A hinged plate rides on meat, and its angle is read inside a sealed housing. This shaft is the plate's left pivot. Positions are along its axis, from the housing's mounting face, positive outward.

- Two 686 bearings (6 × 13 × 5 mm) lie at −15 to −10 and −2 to 3, with a spacer between.
- A 6 × 2.5 mm magnet on the inner end should face a reader at −23.5, with 1 mm of air.
- A 3 mm steel lever with a 9.1 mm hole sits at 6 to 9 and must turn with the shaft. Its 5 mm peg, 13 mm off the axis, passes through the plate's ear, so the plate turns the lever.
- The plate's 3 mm ear, with a 5.1 mm hole, sits at 12 to 15. It slips off outward for washing, with at most 6 mm of movement.
- Beyond 0.2 mm of play, a spring pushes the ear back inward with 20 N. The meat pushes sideways with up to 20 N.
- Hot fat and washing-up water reach the outer end.
- 150 a year.

Everything sits on one axis, so the shaft is turned in one piece, 37.5 mm long. Stainless 304 is chosen because the lever is welded on and the outer end gets wet.

The inner 23 mm is 6 mm across for both bearings. It ends at −20, which puts the magnet's face 1 mm from the reader. An 8 mm shoulder at 3 touches only the bearing's inner ring. A 12 mm collar from 4 to 6 gives the lever a square face to be welded against, and a 9 mm seat centres it.

The seat's end at 12 stops the ear. Beyond it a 4.9 mm spigot, 5.5 mm long and chamfered, lets the ear slip off within 6 mm. With 20 N on the ear, 13 mm outside the front bearing and with the bearings 13 mm apart, the front one carries 40 N.

The part in build123d (millimetres):

```python
"""Feeler shaft. Carries the lever and the feeler's left ear, and a magnet at its inner end.."""

from build123d import *

STOUT = 2
ARM_CHEEK = -125
FEELER_LEFT = -113
FEELER_SPIGOT = 5.5
FEELER_SPACER = 8
LEVER_X = -119


def outline(corners):
    """A polygon in the open sketch; a third number rounds that corner."""
    face = Face(Wire.make_polygon([c[:2] for c in corners]))
    for corner in corners:
        if len(corner) > 2:
            face = face.fillet_2d(corner[2], [face.vertices().sort_by_distance((*corner[:2], 0))[0]])
    add(face)


def turn(*corners):
    """Revolves a half section about z. A corner is (diameter, z) or (diameter, z, chamfer)."""
    ring_ = [Vector(c[0] / 2, c[1]) for c in corners]
    points = []
    for k, corner in enumerate(corners):
        here, sides = ring_[k], (ring_[k - 1], ring_[(k + 1) % len(ring_)])
        points += [here + (side - here).normalized() * corner[2] for side in sides] if len(corner) > 2 else [here]
    with BuildSketch(Plane.XZ) as section:
        outline([(p.X, p.Y) for p in points])
    revolve(section.sketch, axis=Axis.Z)


FEELER_BEARING_ZS = (-7 - FEELER_SPACER, -2)  # the bearings' inner ends, from the housing's mounting face

end, lever, ear = FEELER_BEARING_ZS[0] - 5, LEVER_X - ARM_CHEEK, FEELER_LEFT - ARM_CHEEK
with BuildPart() as shaft:
    turn((0, end), (6, end, 0.4), (6, 3), (8, 3), (8, lever - STOUT), (12, lever - STOUT), (12, lever), (9, lever), (9, ear, 0.4), (4.9, ear), (4.9, ear + FEELER_SPIGOT, 0.6), (0, ear + FEELER_SPIGOT))

result = shaft.part
```
